A fitter must change a robot's backup battery from outside, through a hatch in its rear. The hatch is an opening of 116 x 72 mm in an inner plate, with four M4 threads at 56 mm to each side and 54 mm above and below its centre. Round it lies a window of 168 x 140 mm, with 26 mm corners, in an outer plate 4 mm thick. Design the lid that closes the hatch on a 1.5 mm rubber gasket, squeezed to 1.2 mm, and carries the 150 g battery, 88 x 54 x 18 mm, by two 3.4 mm lug holes 99 mm apart. It meets dust, splashes and rough handling. One per robot, 1,500 a year.

The battery hangs on the lid, so both come out together and the fitter reaches in only to pull the plug. Two 3 mm holes, 99 mm apart, take pressed-in studs for its lugs.

The lid is laser-cut from 3 mm S235 and powder coated. On the squeezed gasket its face stands 4.2 mm out, practically level with the 4 mm plate round it, so nothing catches on it. For the same reason the M4 screws are countersunk; the sinks go 2.25 mm deep, and 0.75 mm of straight hole remains.

The outline leaves 1.5 mm to the window on every side: 165 x 137 mm, with 24.5 mm corners. That is room for the coating, and for a screwdriver's tip if the gasket sticks.

The model, in CadQuery:

```python
"""Battery lid."""

import cadquery as cq

CLEAR = {3: 3.4, 4: 4.5, 5: 5.5, 6: 6.6, 8: 9, 10: 11, 12: 13.5, 16: 17.5, 20: 22, 24: 26}
BOARD_WINDOW = (168, 140)
BATTERY_LID = 3
LID_PLAY = 1.5
BATTERY_STUD_PITCH = 99
LID_SCREW_PITCH = (112, 108)

result = (
    cq.Workplane("XY")
    .box(BOARD_WINDOW[0] - 2 * LID_PLAY, BOARD_WINDOW[1] - 2 * LID_PLAY, BATTERY_LID, centered=(True, True, False))
    .edges("|Z")
    .fillet(26 - LID_PLAY)
    .faces(">Z")
    .workplane(origin=(0, 0, BATTERY_LID))
    .rarray(*LID_SCREW_PITCH, 2, 2)
    .cskHole(CLEAR[4], 9, 90)
    .faces(">Z")
    .workplane(origin=(0, 0, BATTERY_LID))
    .pushPoints([(-BATTERY_STUD_PITCH / 2, 0), (BATTERY_STUD_PITCH / 2, 0)])
    .hole(3)
)
```
